We need the foot that locks a surveying instrument into its tribrach. Take the instrument's seat face as datum. Below it, the tribrach's socket accepts a foot 11 mm across and 14 mm long. Its lock slides in sideways between 5.5 and 8.5 mm from the foot's end, and needs the foot no thicker than 8 mm there. Above the datum come 6 mm of cast aluminium with a 6.1 mm hole, then a steel flange 6 mm thick, tapped M6 right through, with 2 mm of free room over it. The foot also clamps casting and flange together. At worst one foot takes the whole 280 N lift. It lives in rain and grit, and is dropped into sockets several times a day. Three per instrument, 7,500 a year.

Every surface but the spanner flats is round, so I turn it from bar. Stainless steel 303 cuts freely and needs no coating that the sockets would wear off. The shoulder at the seat face bears on the aluminium, and an M6 end 13 mm long passes the casting, fills the 6 mm flange and stands 1 mm beyond it. The lock's groove is 8 mm across and 3 mm wide. If one foot takes all 280 N, the groove's core sees 280 / 50 = 5.6 MPa and the thread 280 / 20 = 14 MPa, so the interface sets the sizes, not strength. A 1.5 mm chamfer leads the foot into its socket. Two flats, 9 mm apart and 3.5 mm high, lie between 0.5 and 4 mm from the foot's end, where a spanner reaches them and the lock doesn't.

CAD program (FreeCAD, mm):

```python
"""Stud. Z runs up from the foot's end, so the instrument's seat face lies at z = 14."""

import FreeCAD as App
import Part
from FreeCAD import Vector

SEAT_Z = 14
STUD_D = 11
FLANGE_TOP = 26


def turned(profile):
    """A half section revolved about Z."""
    points = [Vector(r, 0, z) for r, z in profile]
    face = Part.Face(Part.makePolygon(points + points[:1]))
    return face.revolve(Vector(0, 0, 0), Vector(0, 0, 1), 360)


STUD_FLATS, STUD_GROOVE = (9, 4), (8, 5.5, 8.5)
STUD = [
    (0, 0),
    (STUD_D / 2 - 1.5, 0),
    (STUD_D / 2, 1.5),
    (STUD_D / 2, STUD_GROOVE[1]),
    (STUD_GROOVE[0] / 2, STUD_GROOVE[1]),
    (STUD_GROOVE[0] / 2, STUD_GROOVE[2]),
    (STUD_D / 2, STUD_GROOVE[2]),
    (STUD_D / 2, SEAT_Z - 0.3),
    (STUD_D / 2 - 0.3, SEAT_Z),
    (3, SEAT_Z),
    (3, FLANGE_TOP + 1 - 0.7),
    (3 - 0.7, FLANGE_TOP + 1),
    (0, FLANGE_TOP + 1),
]

stud = turned(STUD)  # the tribrach's lock enters the groove
for side in (1, -1):
    x = side * (STUD_FLATS[0] / 2 + 2)
    stud = stud.cut(Part.makeBox(4, STUD_D, STUD_FLATS[1], Vector(x - 2, -STUD_D / 2, 0)))

result = stud.removeSplitter()
Part.show(result)
```
